The blade motor of a mower hangs in this carriage, which slides 45 mm up and down to set the cut. Datum: blade axis x = y = 0; z = 0 at the motor's mounting face, up positive.

- Motor: 56 mm body, 68 mm tall, 24 mm pilot below its face, four M4 screws from below on a 38 mm circle at 45°, O-ring 49 × 2.
- Blade shield below: top face z −6.6, centring hole 28.9 mm, four M4 screws on a 38 mm circle at 0°.
- A bellows' foot, 2 mm thick with a 55.4 mm bore, is clamped on the shield.
- Rods: 8 mm, x 25, y ±42, in plain bushes 10 mm across and 10 mm long.
- Lifting nut: x 48, flange seat z 84, 12 mm body, M3 screws at y ±9.5.
- The body passes through a 72 mm fixed ring.
- 140 N sideways at z −25.
- About 25 W of motor heat must reach the shield.
- 3,000 a year.

Heat and guidance pull the same way, toward metal. The motor's face sits directly on the cup's floor and the floor on the shield, so the heat has a short path with no plastic in it. A380 die casting gives that, with 2.5 mm walls and 1.1° of draft, in one shot at this volume.

The body is 67 mm across at the top and passes the ring. Its foot is a 55 mm pad that stands 1.6 mm down and squeezes the bellows' 2 mm flange against the shield.

The rods stand outside the body, so a deck reaches out to them. Each sleeve is 30 mm tall with a bush at each end, 20 mm between centres. The 140 N then loads each lower bush with about 460 N, or 5.7 MPa on 8 × 10 mm. A collar and ribs, 16 mm high, tie the sleeves to the wall. The sleeves are cored small, then bored and reamed, because a cast, drafted hole cannot hold a bush straight. The core leaves up to 2.6 mm across at the foot, too much for a reamer alone.

The model, in build123d:

```python
"""Motor cup. Here z = 0 lies 107 mm under the motor's mounting face, and x points to the mower's rear. The motor's face bears on its floor, and its floor on the shield. A collar and ribs tie the guide sleeves to its wall."""

import math
from build123d import *

SIDES = (-1, 1)  # left, right
CUT = Mode.SUBTRACT
ORIGIN = (0, 0)
DRAFT = 1


def mirrored(half):
    """A whole plan from its half at +y, which runs from front to rear."""
    return [(p[0], -p[1], *p[2:]) for p in half] + list(half[::-1])


def polar(radius, count, start=0, centre=(0, 0)):
    turns = [math.radians(start + 360 * k / count) for k in range(count)]
    return [(centre[0] + radius * math.cos(t), centre[1] + radius * math.sin(t)) for t in turns]


SEAL = 2
SEAL_DEPTH = 1.6
MOTOR_SEAL = 49
CUP_Z, CUP_R, CUP_WALL, CUP_DECK, CUP_DRAFT, CUP_PILOT, CUP_PAD = 102, 33.5, 2.5, 188, 1.1, 28.6, 55
CUP_FOOT, SPINDLE_FACE, SPINDLE_PILOT = CUP_Z - 1.6, CUP_Z + 5, 24
SHIELD_SCREWS = polar(19, 4)
MOTOR_SCREWS, MOTOR_SCREW_SEAT = polar(19, 4, 45), CUP_FOOT + 3
RODS = [(25, -42), (25, 42)]
SLEEVE = 30
SLEEVE_BORE = 10
SLEEVE_RIBS = 16
LEAD_X = 48
NUT_BODY = 12
NUT_SCREW = 9.5


def rect(u0, u1, v0, v1, r=0):
    return [(u0, v0, r), (u1, v0, r), (u1, v1, r), (u0, v1, r)]


def grown(points, grow):
    """Corners (u, v) or (u, v, radius), offset outward."""
    spots = [Vector(*p[:2]) for p in points]
    turn = math.copysign(1, sum(a.cross(b).Z for a, b in zip(spots, spots[1:] + spots[:1])))
    corners = []
    for k, (_, _, *radius) in enumerate(points):
        a, b = (spots[k] - spots[k - 1]).normalized(), (spots[(k + 1) % len(spots)] - spots[k]).normalized()
        tip = spots[k] + (a + b).cross(Vector(0, 0, turn)) * (grow / (1 + a.dot(b)))
        corners.append((tip.X, tip.Y, max(radius[0] + grow * math.copysign(1, turn * a.cross(b).Z), 0.3) if any(radius) else 0))
    return corners


def rounded(corners, at=0):
    """Each corner as one point, or as the start, middle and end of its arc."""
    spots = [Vector(u, v, at) for u, v, _ in corners]
    for k, (tip, (_, _, radius)) in enumerate(zip(spots, corners)):
        a, b = (tip - spots[k - 1]).normalized(), (spots[(k + 1) % len(spots)] - tip).normalized()
        half = math.acos(max(-1, min(a.dot(b), 1))) / 2
        reach = radius * math.tan(half)
        yield [tip - a * reach, tip + (b - a).normalized() * (radius / math.cos(half) - radius), tip + b * reach] if radius else [tip]


def outline(points, at=0, grow=0, plane=Plane.XY):
    """A sketch through corners, at a height over the plane and offset outward by grow."""
    corners, edges = list(rounded(grown(points, grow), at)), []
    for corner, following in zip(corners, corners[1:] + corners[:1]):
        if len(corner) == 3:
            edges.append(Edge.make_three_point_arc(*corner))
        edges.append(Edge.make_line(corner[-1], following[0]))
    return plane * Face(Wire(edges))


def section(points):
    """The sketch of a round piece: corners (radius, z), to revolve about z."""
    return outline(points, plane=Plane.XZ)


def drafted(points, start, end, draft=DRAFT, grow=0, plane=Plane.XY, edge=0):
    """A sketch drawn from one height to another, narrowing on the way; edge rounds its far rim."""
    way = Axis(plane.from_local_coords((0, 0, start)), plane.z_dir * (end - start))
    solid = Solid.extrude(outline(points, start, grow, plane), plane.z_dir * (end - start))
    if draft:
        solid = solid.draft(solid.faces().sort_by(way)[1:-1], Plane(way.position, z_dir=way.direction), draft)
    return solid.fillet(edge, solid.faces().sort_by(way)[-1].edges()) if edge else solid


def peg(spot, d, start, end, draft=0, plane=Plane.XY):
    """A round boss or core pin that is d across at start, and narrows toward end."""
    length = abs(end - start)
    foot = Plane(plane.from_local_coords((*spot[:2], start)), plane.x_dir, plane.z_dir * (end - start))
    return Solid.make_cone(d / 2, d / 2 - length * math.tan(math.radians(draft)), length, foot) if draft else Solid.make_cylinder(d / 2, length, foot)


def pegs(spots, *sizes, **more):
    return [peg(spot, *sizes, **more) for spot in spots]


def lead_ins(spots, d, mouth, floor, size=0.6, plane=Plane.XY):
    """The chamfers at the mouths of holes."""
    return pegs(spots, d + 2 * size, mouth, mouth + math.copysign(size + 0.2, floor - mouth), 45, plane)


NUT_SCREWS = [(LEAD_X, side * NUT_SCREW) for side in SIDES]


def inside_corner(solid, edge):
    """Whether a wall rises from this edge of a floor."""
    return any(solid.solid().is_inside(edge.position_at(0.5) + Vector(u, v, 0.1)) for u, v in polar(0.1, 4))


def nut_pilot():
    return peg((LEAD_X, 0), NUT_BODY + 0.8, CUP_DECK + 3, CUP_DECK, 5.5)


machined = True

deck, top = CUP_DECK + 3, CUP_DECK + SLEEVE
wing = mirrored([(8, 33), (20, 53, 8), (37, 50, 8), (LEAD_X + 13, 18, 8)])
with BuildPart() as cup:
    add([peg(ORIGIN, 2 * CUP_R, deck, CUP_Z, CUP_DRAFT), peg(ORIGIN, CUP_PAD, CUP_Z, CUP_FOOT, 5), peg(ORIGIN, CUP_PILOT, CUP_FOOT, CUP_FOOT - 2, 4)])
    add(drafted(wing, deck, CUP_DECK, 1.5))
    add(peg(ORIGIN, 2 * CUP_R + 0.6, deck, deck + SLEEVE_RIBS, 1.5) & drafted(rect(10, 60, -60, 60), deck, deck + SLEEVE_RIBS, 2.5))
    for x, y in RODS:
        rib = drafted(rect(CUP_R - 5, math.hypot(x, y), -1.7, 1.7), deck, deck + SLEEVE_RIBS, 2.5)
        add([rib.rotate(Axis.Z, math.degrees(math.atan2(y, x))), peg((x, y), SLEEVE_BORE + 6.4, deck, top, 1.5)])
    add(pegs(NUT_SCREWS, 7.6, CUP_DECK, CUP_DECK - 4, 3))
    add(peg(ORIGIN, 2 * (CUP_R - CUP_WALL), deck, SPINDLE_FACE, CUP_DRAFT).fuse(peg(ORIGIN, 2 * (CUP_R - CUP_WALL), deck, top, -CUP_DRAFT)), mode=CUT)
    for z in (SPINDLE_FACE, deck):
        fillet([edge for face in cup.faces().filter_by(Plane.XY).filter_by_position(Axis.Z, z - 0.01, z + 0.01) for edge in face.edges() if inside_corner(cup.part, edge)], 0.8)
    groove = [(MOTOR_SEAL / 2 - 0.3, SPINDLE_FACE), (MOTOR_SEAL / 2 - 0.05, SPINDLE_FACE - SEAL_DEPTH),
              (MOTOR_SEAL / 2 + SEAL + 0.4, SPINDLE_FACE - SEAL_DEPTH), (MOTOR_SEAL / 2 + SEAL + 0.65, SPINDLE_FACE)]
    revolve(section(groove), Axis.Z, mode=CUT)
    add([peg(ORIGIN, SPINDLE_PILOT + 1.2, SPINDLE_FACE, CUP_FOOT - 2, 3.5), nut_pilot()], mode=CUT)
    add(pegs(MOTOR_SCREWS, 9, CUP_FOOT, MOTOR_SCREW_SEAT, 6), mode=CUT)
    if machined:
        add(pegs(RODS, SLEEVE_BORE, CUP_DECK, top) + lead_ins(RODS, SLEEVE_BORE, top, CUP_DECK, 0.4), mode=CUT)
        add(pegs(MOTOR_SCREWS, 4.4, CUP_FOOT, SPINDLE_FACE) + pegs(SHIELD_SCREWS, 4, CUP_FOOT, SPINDLE_FACE) + pegs(NUT_SCREWS, 3, CUP_DECK - 4, deck), mode=CUT)
    else:
        add(pegs(RODS, SLEEVE_BORE - 0.7, top, CUP_DECK, 1.8), mode=CUT)

result = cup.part
```
